Under the barrel of a blasting gun, a short cast aluminium branch receives the grit. Please design the threaded end that the grit cup's union screws to.

Datum is the branch's lower face, 18 mm across. Above it the branch is tapped M12 x 1 to 13.5 mm, and an 11 mm hole leads on into the mixing chamber. From below comes a feed stem with a 60 degree cone, 8.1 mm across at its tip 11.5 mm below the face, and 11.9 mm across at 14.8 mm below. An M14 x 1 union nut pulls it up; its thread lies between 7 and 16.5 mm below the face.

The cup weighs 2 kg full. With the gun on its side it hangs 130 mm from the face, which makes 2.6 N m. Dry grit up to 0.5 mm passes through, and the way should be at least 6 mm clear. The union gets undone for cleaning. 20,000 a year.

The union will be undone again and again with grit about, so its thread and cone should be steel and not cast aluminium. I turn the spigot from 11SMnPb30 bar, zinc plate it, and paint it between the threads.

It reaches 14 mm below the branch, with 8.5 mm of M14 x 1 thread for the nut. The mouth is a 60 degree cone, 11 mm wide, so the stem's cone centres itself and seals by metal contact.

An M12 x 1 stud, 9.3 mm long, goes into the branch, and the 14 mm body shoulders on its face. The stud goes in with anaerobic sealant, which locks it, and is tightened to 12 N m. The nut gets only 9 N m, so the spigot stays in the branch when the union is undone.

The grit's passage is the key socket too, which saves milling spanner flats: a broached hexagon, 6.1 mm across flats, right through. It takes a 6 mm key and keeps the way clear.

The weakest section is the stud's relief, 10.4 mm across. There 2.6 N m gives about 30 MPa.

CAD program (CadQuery, mm):

```python
"""Feed spigot. z points up from the barrel's axis; the branch's lower face, the brief's datum, is at z = -15.5."""

import math

import cadquery as cq

BRANCH_Z = -15.5
SPIGOT_Z = -29.5
M12 = (12, 1)
M14 = (14, 1)
FEED_BORE, CONE_D, CONE_L = 6.1, 11, 4.2  # 60 degree union cone
SPIGOT_IN = 9.3
SPIGOT_KEY = 6  # its bore is a socket for an ISO 2936 hexagon key


def stud(thread, shoulder, tip, relief):
    """The half section of a thread from its shoulder to its tip: relief, crest and lead chamfer."""
    (d, pitch), way = thread, 1 if tip > shoulder else -1
    root = d / 2 - 0.8 * pitch
    return [(root, shoulder), (root, shoulder + way * relief), (d / 2, shoulder + way * relief), (d / 2, tip - way * 0.7 * pitch), (d / 2 - 0.7 * pitch, tip)]


SPIGOT_STUD = stud(M12, BRANCH_Z, BRANCH_Z + SPIGOT_IN, 2)
SPIGOT_END = [(M14[0] / 2 - 0.7, SPIGOT_Z), (M14[0] / 2, SPIGOT_Z + 0.7), (M14[0] / 2, BRANCH_Z)]

# The union cone runs on to its apex, inside the hexagon bore
CONE_APEX = SPIGOT_Z + CONE_L * CONE_D / (CONE_D - FEED_BORE)

spigot = (
    cq.Workplane("XZ")
    .polyline([*SPIGOT_END, *SPIGOT_STUD, (0, BRANCH_Z + SPIGOT_IN), (0, CONE_APEX), (CONE_D / 2, SPIGOT_Z)])
    .close()
    .revolve(360, (0, 0, 0), (0, 1, 0))
)
key_socket = cq.Workplane("XY").polygon(6, (SPIGOT_KEY + 0.1) / math.cos(math.pi / 6)).extrude(SPIGOT_Z)

result = spigot.cut(key_socket)
```
